Four of these number dials go into every lockbox, 400,000 a year. Each needs ten positions and is turned by a thumb, outdoors.

Take the dial's axis and mid-plane as datum. It runs in a slot 5.5 mm wide at the axis and 4.9 mm at the back, where 9.25 mm of radius is free. In front, the panel's surface is 7.5 mm from the axis. Inside is a sleeve of 11.8 mm diameter with two lugs 144° apart. They are 1.8 mm wide, reach radius 6.9, and lie from 0.4 to 2.2 mm below the mid-plane. The dial must turn the sleeve through them. To change the code the sleeve drops 2.6 mm, and the dial must then turn alone, and re-engage at any digit.

A spring finger presses on the rim with 1.7 to 3 N. Its rounded nose has 30° flanks, and it should click at each digit.

At 17.5 mm diameter the rim stands 1.25 mm proud of the panel, enough for a thumb, and still clears the back by 0.5 mm. A width of 4.6 mm leaves 0.3 mm at the slot's back.

It is a zinc die casting, drawn along its axis so that grooves and recesses come straight from the die, then tumbled and chromed. The rim has ten grooves, 1.8 mm wide and 0.6 mm deep, for the finger's nose.

Ten recesses open downward from the mid-plane, so the lugs leave them when the sleeve drops. Each is 2.1 mm wide and reaches radius 7.1, with 2° of draft. I place them under the lands, where about 1.5 mm of wall remains; under the grooves it would be 1 mm.

The bore is 11.9 mm above the mid-plane and 12.0 mm below, so a small mismatch of the dies cannot pinch the sleeve. The digits still have to be marked on the lands.

The model, in CadQuery:

```python
"""Dial. Ten lands between ten click grooves, which are its ticks; the numbers are left off."""

import math

import cadquery as cq

DRAFT = 2
PLAY = 0.3
END_PLAY = 0.2
DIGITS = 10
DIAL_D = 17.5
DIAL_W = 4.6
GROOVE_W = 1.8
GROOVE_DEPTH = 0.6
DIAL_BORE = 11.9
LUG_R = 6.9
LUG_W = 1.8
DIE_STEP = 0.1  # keeps the dies' mismatch off the running faces
DIGIT = 360 / DIGITS

groove_growth = DIAL_W * math.tan(math.radians(1))
recess_growth = DIAL_W / 2 * math.tan(math.radians(DRAFT))

dial = cq.Workplane("XY", origin=(0, 0, -DIAL_W / 2)).circle(DIAL_D / 2).extrude(DIAL_W, taper=1)

# The groove is widest at the top; its flanks run on past the rim
groove = (
    cq.Workplane("XY", origin=(0, 0, DIAL_W / 2))
    .polyline([
        (GROOVE_DEPTH, GROOVE_W * 5 / 6),
        (-GROOVE_DEPTH, GROOVE_W / 6),
        (-GROOVE_DEPTH, -GROOVE_W / 6),
        (GROOVE_DEPTH, -GROOVE_W * 5 / 6),
    ])
    .close()
    .offset2D(groove_growth, "intersection")
    .extrude(-DIAL_W, taper=1)
)
grooves = (
    cq.Workplane("XY")
    .polarArray(DIAL_D / 2, 0, 360, DIGITS)
    .eachpoint(lambda loc: groove.val().moved(loc))
)

bore = cq.Workplane("XY").circle(DIAL_BORE / 2).extrude(DIAL_W / 2, taper=-DRAFT)

# a recess for the sleeve's lugs under each land
recess = (
    cq.Workplane("XY", origin=(0, 0, -DIAL_W / 2))
    .circle((DIAL_BORE + DIE_STEP) / 2 + recess_growth)
    .extrude(DIAL_W / 2, taper=DRAFT)
    .polarArray(LUG_R + END_PLAY - 1, DIGIT / 2, 360, DIGITS)
    .rect(2 + 2 * recess_growth, LUG_W + PLAY + 2 * recess_growth)
    .extrude(DIAL_W / 2, taper=DRAFT)
)

result = dial.cut(grooves).cut(bore).cut(recess)
```
